- Catches rain that comes through the hinge gap of a pellet hopper's lid, and leads it out through the grill's side walls.
- Datum: y from the front of the cart, z from the head's underside.
- Side walls: inner faces 632.6 apart. Each has a drain slot at y 25 to 37, z 266 to 270.
- Lid: hinge axis at y 33, z 277. Its rear edge is at y 39 when shut, and swings down to y 46, z 274 when open.
- Behind the lid, the edge of a fixed strip hangs at y 47 from z 291 down to 273, with a lip at its foot reaching forward to y 40; the rain falls between strip and lid.
- Hopper: back plate's front face at y 50.6, up to z 279; side decks end at y 22.8, with their tops at z 286.
- Pellets lie in front and under the part's middle, wiring behind and below; neither may get wet.
- 2,000 a year.

The trough must sit under the hinge gap and still let the lid's tail swing into it. A plain U of 1.2 mm 430 stainless does both with three flats and two bends, made on a press brake.

Inside it is 25.4 mm wide, from y 24 to 49.4, so the gap at y 39 to 47 lies wholly above it. The floor is at z 266, level with the bottom of the drain slots and nearly 7 mm below the strip's lip.

The front wall is the higher one. It rises to z 286, flush with the hopper's decks, and so forms the hopper's rear rim and keeps water off the pellets. The rear wall stops at z 279, level with the back plate it is welded to.

The trough runs from wall to wall and is welded watertight at its ends. It is level and drains both ways, so a film of water can stay in it.

The part in CadQuery (millimetres):

```python
"""Hopper gutter. Under the lid's hinge, it keeps the rain off the pellets and the wiring."""

import cadquery as cq

T = 1.2
WIDTH = 635
OUT = WIDTH / 2
IN = OUT - T
HOPPER_BACK = 50.6
HOPPER_TOP = 286
GUTTER_Y = 24
GUTTER_Z = 266
GUTTER_RIM = 279

back = HOPPER_BACK - T

result = (
    cq.Workplane("YZ")
    .polyline(
        [
            (back, GUTTER_RIM),
            (back, GUTTER_Z),
            (GUTTER_Y, GUTTER_Z),
            (GUTTER_Y, HOPPER_TOP),
            (GUTTER_Y - T, HOPPER_TOP),
            (GUTTER_Y - T, GUTTER_Z - T),
            (HOPPER_BACK, GUTTER_Z - T),
            (HOPPER_BACK, GUTTER_RIM),
        ]
    )
    .close()
    .extrude(IN, both=True)
    # inside of the bends
    .edges("|X").edges(">>Z[1]").fillet(T)
    # outside of the bends
    .edges("|X").edges("<Z").fillet(2 * T)
)
```
